A servo motor's power lead needs a box where it enters the housing. Datum: the seam between frame and rear bracket on the flat side; x rearwards, z outwards.
- Bracket: flat pad from x = 0 to 6.5, 24 wide, with M3 threads 5.3 deep at x = 3.25, y = ±8.
- Frame: cores come out at x = -6.3 through a grommet with a flange 8 across and 1 high. A 3 mm foam gasket lies on the frame and wants squeezing to 2 mm.
- Lead: 7 mm, leaving forwards along -x. A rubber bush 8.8 outside and 2.2 long seals it. A hexagon ferrule, 8 across flats and 3.6 long, is crimped on the jacket's end; it must take a 50 N pull and not turn.
- Room: 15 mm high, 50 mm wide, forwards to x = -28.
- IP55, 200 V, near 100 °C; 20,000 a year.

Flame-retardant PBT with glass insulates, stands the heat and moulds the whole box at once. Only the lead's hole needs a slide.

The box is 24 x 23 mm and 13 mm high. A foot under its rear stands on the bracket's pad and holds the rest 2 mm off the frame, so the foam is always squeezed by a third, however hard the screws are driven. Both M3 screws sit in open notches above that foot, with 7.5 mm of plastic under their heads.

The lead enters 7.2 mm above the frame. Its hole is 8.6 mm for 2.4 mm, which squeezes the bush, then 7.2 mm for another 1.4 mm. The ferrule cannot pass that step, so a pull goes into the wall. Two cheeks, 1.3 mm thick, follow the hexagon's upper sides and stop it turning; it drops in from the open underside. The roof is bevelled along its sides and slopes between the screws.

The model, in CadQuery:

```python
"""Power outlet. Here x = 0 is the box's front end, 17.5 ahead of the seam between frame and bracket; z = 0 is the frame's flat side."""

import math
import cadquery as cq

BRACKET_Z = 106.5
GASKET_Z = 113
DRAFT = 1
CLEAR = {2: 2.4, 3: 3.4, 4: 4.5}
BRACKET_T = GASKET_Z - BRACKET_Z
OUTLET_W = 23
OUTLET_WALL = 1.8
OUTLET_SCREW_Y = 8
POWER_OUTLET = (24, 13, 7.5)  # length, height, screw seat
POWER_BEVEL = (5, 3.5)
POWER_SLOPE = (7, 2.5)  # length and fall of the roof between the screws
POWER_SCREW_X = POWER_OUTLET[0] - BRACKET_T / 2
POWER_ROOM = (3.8, 15.5)  # from and to
OUTLET_GAP = 2  # the foam gasket as squeezed
POWER_LEAD_H = 7.2
POWER_HOLE = (8.6, 2.4, 7.2)  # the bush's seat and its depth, the bore of the wall behind it
FERRULE = (8, 3.6, 6.4)  # across the flats, length, bore as crimped
CRADLE_T = 1.3
OUTLET_SIDES = (-OUTLET_SCREW_Y, OUTLET_SCREW_Y)


def rounded(width, depth, radius):
    """A rectangle with rounded corners."""
    return cq.Sketch().rect(width, depth).vertices().fillet(radius)


def power_room():
    """The section inside the power outlet, across the lead."""
    half, top = OUTLET_W / 2 - OUTLET_WALL, POWER_OUTLET[1] - OUTLET_WALL
    side = [(half, 0), (half - 0.15, top - POWER_BEVEL[1] + 0.5), (half - POWER_BEVEL[0] + 0.8, top)]
    return side + [(-y, h) for y, h in side[::-1]]


def screw_notches(x, seat, height):
    """Room for an outlet's two screw heads, open to its rear and sides."""
    return (
        cq.Workplane("XY", origin=(0, 0, seat))
        .pushPoints([(x + 3, math.copysign(OUTLET_SCREW_Y + 3, y)) for y in OUTLET_SIDES])
        .placeSketch(rounded(12.2, 12.2, 2.5))
        .extrude(height, taper=-DRAFT)
    )


JACKET_END = POWER_ROOM[0] + FERRULE[1]  # inside the power outlet


def power_lead_way():
    """The bush's seat and the bore behind it."""
    seat, depth, bore = POWER_HOLE
    return (
        cq.Workplane("YZ", origin=(0, 0, POWER_LEAD_H))
        .circle(bore / 2)
        .extrude(POWER_ROOM[0])
        .union(cq.Workplane("YZ", origin=(0, 0, POWER_LEAD_H)).circle(seat / 2).extrude(depth))
    )


length, height, seat = POWER_OUTLET
half = OUTLET_W / 2
outlet = (
    cq.Workplane("XY", origin=(length / 2, 0, OUTLET_GAP))
    .placeSketch(rounded(length, OUTLET_W, 1))
    .extrude(height - OUTLET_GAP, taper=DRAFT)
)

bevel = [(half, height - POWER_BEVEL[1]), (half, height), (half - POWER_BEVEL[0], height)]
bevel_cut = cq.Workplane("YZ").polyline(bevel).close().extrude(length)
outlet = outlet.cut(bevel_cut).cut(bevel_cut.mirror("XZ"))

slope = [(length - POWER_SLOPE[0], height), (length, height), (length, height - POWER_SLOPE[1])]
outlet = outlet.cut(cq.Workplane("XZ").polyline(slope).close().extrude(half, both=True))

# the foot on the rear bracket's milled pad sets how far the gasket is squeezed
foot = (
    cq.Workplane("XY", origin=(POWER_SCREW_X, 0, 0))
    .placeSketch(rounded(BRACKET_T - 0.4, OUTLET_W - 0.4, 1))
    .extrude(OUTLET_GAP)
)
outlet = outlet.union(foot)

room = [(POWER_ROOM[0] - 0.15, 0), (POWER_ROOM[1], 0), (POWER_ROOM[1] - 0.2, height), (POWER_ROOM[0], height)]
outlet = outlet.cut(
    cq.Workplane("YZ")
    .polyline(power_room())
    .close()
    .extrude(length)
    .intersect(cq.Workplane("XZ").polyline(room).close().extrude(half, both=True))
)

# a cradle keeps the ferrule from turning
corner, flat = (FERRULE[0] + 0.1) / math.sqrt(3), POWER_LEAD_H + FERRULE[0] / 2
cheek = [(corner + 0.05, OUTLET_GAP + 1.5), (corner, POWER_LEAD_H), (corner / 2, flat), (corner / 2, flat + 0.3),
         (corner + CRADLE_T + 0.1, flat + 0.3), (corner + CRADLE_T, OUTLET_GAP + 1.5)]
ends = [(POWER_ROOM[0] - 0.5, 0), (JACKET_END - 0.2, 0), (JACKET_END, height), (POWER_ROOM[0] - 0.5, height)]
cradle = (
    cq.Workplane("YZ")
    .polyline(cheek)
    .close()
    .extrude(length)
    .intersect(cq.Workplane("XZ").polyline(ends).close().extrude(half, both=True))
)
outlet = outlet.union(cradle).union(cradle.mirror("XZ"))

pocket = (
    cq.Workplane("XY", origin=(POWER_SCREW_X, 0, 0))
    .placeSketch(rounded(3.4, 6.2, 1))
    .extrude(height - POWER_SLOPE[1] - 1, taper=DRAFT)
)
screw_holes = (
    cq.Workplane("XY")
    .pushPoints([(POWER_SCREW_X, y) for y in OUTLET_SIDES])
    .circle(CLEAR[3] / 2)
    .extrude(height)
)
outlet = (
    outlet.cut(pocket)
    .cut(screw_notches(POWER_SCREW_X, seat, height))
    .cut(screw_holes)
    .cut(power_lead_way())
)

result = outlet
```
